Two upright boxes carry a loader's arm and swing 32° back and 18° forward about their feet. You're designing the side plate of such a box; four are needed a year, all to one drawing.

Datum is the foot pivot, x to the rear, z up. Three round parts pass through the plate: the foot hub, 110 mm across, at (0, 0); a cross tube, 127 mm, at (96, 695); and the arm pin's sleeve, 80 mm, at (95, 905). The box is 70 mm wide over both plates, with the hull 16 mm away on one side and the track 9 mm on the other. Rim strips 8 mm thick, bent to an 18 mm inside radius, close the box along its edges.

At the drives' peak each plate takes about 9 kN m of bending in its own plane, just below the cross tube. It works in mud and rain.

Bending in the plate's plane asks for depth, and there's no room sideways, so I use flat S355, 12 mm thick, with a shank 210 mm deep. Even if the full 9 kN m reached the shank, 9,000,000 / (12 × 210² / 6) gives 102 MPa, before the rim strips help.

The top leans to the rear, because tube and sleeve lie about 95 mm behind the foot. The outline widens there and leaves about 19 mm of plate at the narrowest place round the cross tube.

The three holes are 0.4 mm larger than the parts, so a long tube can be threaded through both plates before welding. Every outside corner has a 31 mm radius: 18 for the strip's inside bend, 8 for its thickness and 5 for a ledge. The fillet weld then runs on an even ledge round those corners. Laser cutting gives outline and holes at once, and the plate has no hand, so one drawing serves all four.

CAD program (CadQuery, mm):

```python
"""Link plate, drawn lying flat: the foot pivot is the origin, x points to the rear, y is the brief's z (up), and the thickness runs along z."""

import cadquery as cq

LINK_TOP = (95, 905)
LINK_TUBE = (96, 695)
LUG_T = 12
BOSS_D = 80
WELD_PLAY = 0.4
FOOT_HUB_D = 110
STRIP_T = 8
STRIP_BEND = 18
STRIP_INSET = 5
LINK_FRONT = [(160, 965), (55, 965), (-105, 655), (-105, -45), (-45, -105)]
LINK_REAR = [(45, -105), (105, -45), (105, 560), (185, 680), (195, 900)]
LINK_TUBE_D = 127

result = (
    cq.Workplane("XY")
    .polyline(LINK_FRONT + LINK_REAR)
    .close()
    .extrude(LUG_T)
    .edges("|Z")
    .fillet(STRIP_BEND + STRIP_T + STRIP_INSET)
    .faces(">Z")
    .workplane(origin=(0, 0, 0))
    .pushPoints([(0, 0)])
    .hole(FOOT_HUB_D + WELD_PLAY)
    .pushPoints([LINK_TUBE])
    .hole(LINK_TUBE_D + WELD_PLAY)
    .pushPoints([LINK_TOP])
    .hole(BOSS_D + WELD_PLAY)
)
```
